Design the front door of the moving tool box; it also carries the box's electrics and valves. The box is 172 mm wide and 515 high outside, and open in front. Datum: middle of the lower edge, y across, z up.

- Box top and floor: M5 threads at y = ±35, z = 7.5 and 507.5.
- Valve block inside, 0.33 kg: M4 at y = 45, z = 352 and 428.
- Circuit board inside: four press-in stand-offs for 4.2 mm holes at y = 23 and 69, z = 195 and 285.
- Four clips with pegs for 4.8 mm holes at (-38.5, 265), (18, 318), (-18, 24) and (46, 125).
- Drag chain outside: two M4 screws, driven from outside, at y = -35 and -5, z = 60.2.
- A 7 mm cable and an 8 mm tube enter side by side at (-62, 152).

It rides with the carriage and stops at 5 m/s². Quantity: 24 a year.

The loads are tiny: a 0.33 kg valve block stopped at 5 m/s² pulls with under 2 N. Mass matters more, because the door rides on the carriage. A flat 3 mm sheet of 5052 weighs 0.7 kg, where steel would weigh 2.

The sheet covers the box's full 172 x 515 mm front and needs no bends. It is laser-cut, and the holes for stand-offs and rivet nuts are then drilled in a jig to hold their fit.

An M4 thread would get only four turns in 3 mm of aluminium. The chain's screws therefore go into rivet nuts, in 6 mm holes. They can be undone from outside with the door shut.

Cable and tube share one 28 mm hole, which leaves 24 inside a grommet.

Before the door comes off, the tool is sent up, then power and air are shut off: with the tool up the carriage is free to drive off, and the cylinder keeps air below its piston, which would drive a lowered tool upward when the tubes are pulled. With the chain's two screws and the four M5 screws out, the four tubes and three leads to cylinder and tool pulled off and freed from their clips, and the chain's cable and tube pulled off too and drawn out through the grommet, valves, board and clips come away on one panel and can be worked on in the open.

The model, in FreeCAD:

```python
"""Box door."""

import FreeCAD as App
import Part
from FreeCAD import Vector

V = Vector
X = V(1, 0, 0)


def grid(xs, ys, zs):
    return [V(x, y, z) for y in ys for x in xs for z in zs]


def pair(half, middle=0):
    return (middle - half, middle + half)


CLEAR = {3: 3.4, 4: 4.5, 5: 5.5, 6: 6.6, 8: 9, 10: 11, 12: 13}
RIVET_NUT = {4: (6, 11, 6), 5: (7, 13, 8), 6: (9, 16, 9)}  # hole, length, thread
DECK_Z = 1150
BOX_X, BOX_Y, BOX_Z, BOX_TOP = 124, 172, 1190, 1705
LID_T = 15
DOOR_T = 3
BOX_H, DOOR_X = BOX_TOP - BOX_Z, BOX_X / 2 - DOOR_T
DOOR_SCREWS = pair(35)
DOOR_INLET = (-62, 152, 28)
VALVES_AT = (45, 390)
VALVE_SCREWS = pair(38)
BOX_BOARD = (46, 240)
LOOP_X = 41
CLIP_HOLE = 4.8
CLIP_X = 53
LOOP_CLIP = V(LOOP_X, -38.5, 265)  # holds the fixed end of the loop in which the tool's tube and lead roll
HIGH_CLIP, LOW_CLIP, PLUG_CLIP = V(CLIP_X, 18, 318), V(CLIP_X, -18, 24), V(CLIP_X, BOX_BOARD[0], 125)  # keep the fixed leads out of the loop's way
BOARD_HOLES = grid(pair(45), pair(23), [0])
STANDOFF_D = 4.2
TROUGH_T = 2
YT_Z = 15
CHAIN_H = 24
CHAIN_FOOT = 3.2
Y_CHAIN = dict(radius=55, width=24, upper=172, lower=200, ear=3, side=-1)
Y_CHAIN_BEND = 127
CHAIN_SCREWS = (10, 40)
CHAIN_SCREW_Z = 13


def drilled(shape, spots, way, d, depth):
    return shape.cut([Part.makeCylinder(d / 2, depth, p, way) for p in spots])


LID_Z = (LID_T / 2, BOX_H - LID_T / 2)
CHAIN_LOW = TROUGH_T + CHAIN_FOOT + CHAIN_H / 2  # middle of the drag chain's lower run, above the underside of the trough that it lies in
Y_CHAIN_SCREWS = [V(BOX_X / 2, Y_CHAIN_BEND - Y_CHAIN["upper"] + d, DECK_Z + YT_Z + CHAIN_LOW + Y_CHAIN["radius"] + CHAIN_SCREW_Z - BOX_Z) for d in CHAIN_SCREWS]
VALVE_SPOTS = [V(BOX_X / 2, VALVES_AT[0], VALVES_AT[1] + z) for z in VALVE_SCREWS]
DOOR_STANDOFFS = [V(BOX_X / 2, BOX_BOARD[0] + p.y, BOX_BOARD[1] + p.x) for p in BOARD_HOLES]


def make_box_door():
    """Carries the valves, a circuit board, the leads' clips and the drag chain's end. y and z are as in the brief; x = 0 is the box's middle,
    so the door lies at x = 59 to 62, with its outside toward +x."""
    door = Part.makeBox(DOOR_T, BOX_Y, BOX_H, V(DOOR_X, -BOX_Y / 2, 0))
    door = door.makeFillet(2, [e for e in door.Edges if abs(e.Length - DOOR_T) < 1e-6])
    door = drilled(door, grid([BOX_X / 2], DOOR_SCREWS, LID_Z), -X, CLEAR[5], DOOR_T)
    door = drilled(door, VALVE_SPOTS, -X, CLEAR[4], DOOR_T)
    door = drilled(door, Y_CHAIN_SCREWS, -X, RIVET_NUT[4][0], DOOR_T)
    door = drilled(door, DOOR_STANDOFFS, -X, STANDOFF_D, DOOR_T)
    door = drilled(door, [V(DOOR_X, p.y, p.z) for p in (LOOP_CLIP, HIGH_CLIP, LOW_CLIP, PLUG_CLIP)], X, CLIP_HOLE, DOOR_T)
    door = drilled(door, [V(BOX_X / 2, *DOOR_INLET[:2])], -X, DOOR_INLET[2], DOOR_T)
    return door


result = make_box_door()
Part.show(result)
```
